Needed: the half of a toy robot's upper arm that faces the chest and carries the arm. The same piece is used on both sides.
- Datum: the shoulder axis; distances are from the arm's seam toward the chest.
- Chest: its bearing starts at 11.6 mm with a bore of 10.2 mm, narrows by 0.5° per side, and ends at 22.2 mm.
- A drive lever, 3.7 mm thick with a 5.6 mm bore, starts at 22.8 mm. It swings the arm by 30°, about once a second.
- A spring of 7.8 mm outside and 5.6 mm inside diameter presses the lever toward the arm with 40 N. It is 8 mm long when fitted, and a washer with a 3.2 mm hole backs it.
- The arm must slip on the lever at about 0.065 N m when a child poses it.
- Elbow, 42.5 mm below: a forearm cheek from 8.8 mm, with a 5.2 mm bore and a rubber ring 1.5 mm thick. A rib in the forearm, 8.3 to 10.3 mm below the elbow's axis and 1.1 mm in front of it, must meet a stop on the upper arm when the arm is straight.
- The outer half has 1.8 mm pegs 10 and 33 mm below the axis.
- A shoulder shell is cemented over both halves. Its two 3.4 mm pegs, 4.5 mm in front of and behind the axis, enter the arm's top at the seam, 9.5 mm above the axis.
- Yearly need: 120,000.

The arm hangs from the chest on one piece, so bearing, slip face and the spring's guide are moulded with this half in ABS, all along one axis and without a slide.

A hollow stub enters the chest. It is 10 mm across at the chest's face and tapers by 0.5°, which is the draft the mould needs. The chest's bore has the same taper, so the play is 0.2 mm along its whole length. Gussets tie the stub's root to the cap.

The stub ends at 22.8 mm in a flat face. The spring presses the lever against it, and this friction both drives the arm and lets it slip. The torque is an estimate and needs testing.

A spindle, 5.4 mm at its root, carries lever and spring to 34.5 mm. A 2.6 mm screw in its end holds the washer. The 40 N pulls on about 19 mm² of plastic, which is 2 MPa.

The cap is 10.6 mm deep and clears the chest by 1 mm. A 5 mm spigot at the elbow takes the ring in a gap of 1.2 mm.

CAD program (CadQuery, mm):

```python
"""Upper arm inner."""

import math
import cadquery as cq

WALL = 1.5
DRAFT = 1.5  # outer walls, degrees
FINE_DRAFT = 0.6  # ribs, bosses and bores
END_DRAFT = 1.0  # floors and lids
PLAY = 0.2  # on the diameter of moulded pivots
ARM_X = 58  # the arm's seam, from the toy's middle; SHOULDER_BOSS_X, STUB_END_X and SPINDLE_END_X are measured from there too
UPPER_ARM = 42.5
PILOT_D = 2.1
PEG_D, PEG_SOCKET = 1.8, 4.2
SHOULDER_BOSS_X = 46.4
PAULDRON_PEGS = (-4.5, 4.5)
PAULDRON_PEG_D = 3.4
ARM_TOP = 9.5
ARM_STEPS = [(-14.2, 12.3, 14.2), (-19.4, 10.4, 10.6)]  # lower edge, half depth, height
ARM_R, ARM_H, ARM_PEGS = 8.2, 7.6, [(0, -10), (0, -33)]
ARM_CAP_IN, ARM_CAP_R, ARM_CAP_ROUND = 10.6, 12.4, 6
STUB_D, STUB_DRAFT, STUB_END_X, SPINDLE_D, SPINDLE_END_X = 10, 0.5, 35.2, 5.4, 23.5  # the stub is 10 across where it enters the chest
SPIGOT_D = 5
CHEEK_H = 10.3
STOP_X, STOP_Y = 1.1, -10  # lug under the elbow, which stops the arm when it is straight


def tan(degrees):
    return math.tan(math.radians(degrees))


def lump(half, y0, y1, high, lower=0.0, upper=0.0, edge=0.0, inset=0.0):
    """A drafted block on the parting plane with a round top edge; with inset, the room inside it."""
    lower, upper, edge = (r - inset if r - inset > 0.6 else 0 for r in (lower, upper, edge))
    profile = cq.Sketch().rect(2 * (half - inset), y1 - y0 - 2 * inset)
    if lower:
        profile = profile.vertices("<Y").fillet(lower).reset()
    if upper:
        profile = profile.vertices(">Y").fillet(upper).reset()
    z0 = -0.7 - inset / 5
    block = (
        cq.Workplane("XY", origin=(0, (y0 + y1) / 2, z0))
        .placeSketch(profile)
        .extrude(high - inset - z0, taper=DRAFT)
    )
    return block.faces(">Z").edges().fillet(edge) if edge else block


def post(at, z0, z1, d, flare=FINE_DRAFT):
    """A round pin or bore along Z: d across at z0, and widening toward z1 by flare (negative: narrowing)."""
    high = abs(z1 - z0)
    cone = cq.Solid.makeCone(
        d / 2, d / 2 + high * tan(flare), high, cq.Vector(at[0], at[1], z0), cq.Vector(0, 0, math.copysign(1, z1 - z0))
    )
    return cq.Workplane(obj=cone)


def rib(at, length, width, root=40):
    """A rib inside a shell; it thickens from its edge toward the wall."""
    grow = 2 * root * tan(FINE_DRAFT)
    plane = cq.Plane(origin=(at[0], at[1], root), xDir=(1, 0, 0), normal=(0, 0, -1))
    return cq.Workplane(plane).rect(length + grow, width + grow).extrude(root, taper=FINE_DRAFT)


def upper_arm_form(inset):
    r, z0 = ARM_R - inset, -0.7 - inset / 5
    limb = (
        cq.Workplane("XY", origin=(0, 0, z0))
        .moveTo(-r, -12 - inset)
        .lineTo(-r, -UPPER_ARM)
        .threePointArc((0, -UPPER_ARM - r), (r, -UPPER_ARM))
        .lineTo(r, -12 - inset)
        .close()
        .extrude(ARM_H - inset - z0, taper=DRAFT)
        .faces(">Z")
        .edges()
        .fillet(2.2 - inset)
    )
    shoulder_cap = lump(ARM_CAP_R, ARM_STEPS[0][0], ARM_TOP, ARM_CAP_IN, 1.2, ARM_CAP_ROUND, 1.1, inset)
    y, half, _ = ARM_STEPS[1]
    step = lump(half, y, y + 12, 9.3, 1.2, 1.2, 1.1, inset)
    root_d = STUB_D + 2 * (ARM_X - SHOULDER_BOSS_X - 5) * tan(STUB_DRAFT)
    stub = post((0, 0), 5 - inset, ARM_X - STUB_END_X - inset, root_d - 2.6 * inset, -STUB_DRAFT)  # shoulder stub
    return limb.union(shoulder_cap).union(step).union(stub)


# room inside the shell, less the peg sockets and the ribbed root of the stub
room = upper_arm_form(WALL)
for at in ARM_PEGS:
    room = room.cut(post(at, 0, 40, PEG_SOCKET).cut(post(at, -1, 17, PEG_D + PLAY + 0.05 + 0.08, -FINE_DRAFT)))
room = room.cut(post((0, 0), 0, 12, STUB_D + 0.1).cut(post((0, 0), -1, 13, STUB_D - 3.6, -0.5)))
for at, length, width in [((9, 0), 10, 1), ((0, 9), 1, 10), ((-9, 0), 10, 1), ((0, -6.2), 1, 4.4)]:
    room = room.cut(rib(at, length, width))

spigot = (
    cq.Workplane("XY", origin=(0, -UPPER_ARM, ARM_H - 1))
    .circle(SPIGOT_D / 2)
    .extrude(CHEEK_H + 0.4 - (ARM_H - 1))
    .faces(">Z")
    .edges()
    .chamfer(0.4)
)
stop = lump(STOP_X, STOP_Y - UPPER_ARM, 1 - ARM_R - UPPER_ARM, 5.2)
below = cq.Workplane("XY", origin=(0, -20, -5)).box(60, 100, 10)

pauldron_sockets = (
    cq.Workplane("XZ", origin=(0, ARM_TOP + 1, 0))
    .pushPoints([(x, 0) for x in PAULDRON_PEGS])
    .circle(PAULDRON_PEG_D / 2 + 0.02)
    .extrude(3.2)
)
spigot_core = post((0, -UPPER_ARM), ARM_H - 2, CHEEK_H - 1, 2.2, -END_DRAFT)

shell = (
    upper_arm_form(0)
    .union(spigot)
    .union(stop)
    .cut(below)
    .cut(room)
    .cut(pauldron_sockets)
    .cut(spigot_core)
    .union(post((0, 0), ARM_X - STUB_END_X - 1, ARM_X - SPINDLE_END_X, SPINDLE_D, -0.5))  # spindle for lever and spring
    .cut(post((0, 0), ARM_X - SPINDLE_END_X + 1, ARM_X - STUB_END_X + 0.5, PILOT_D + 0.08, -FINE_DRAFT))
)

result = shell
```
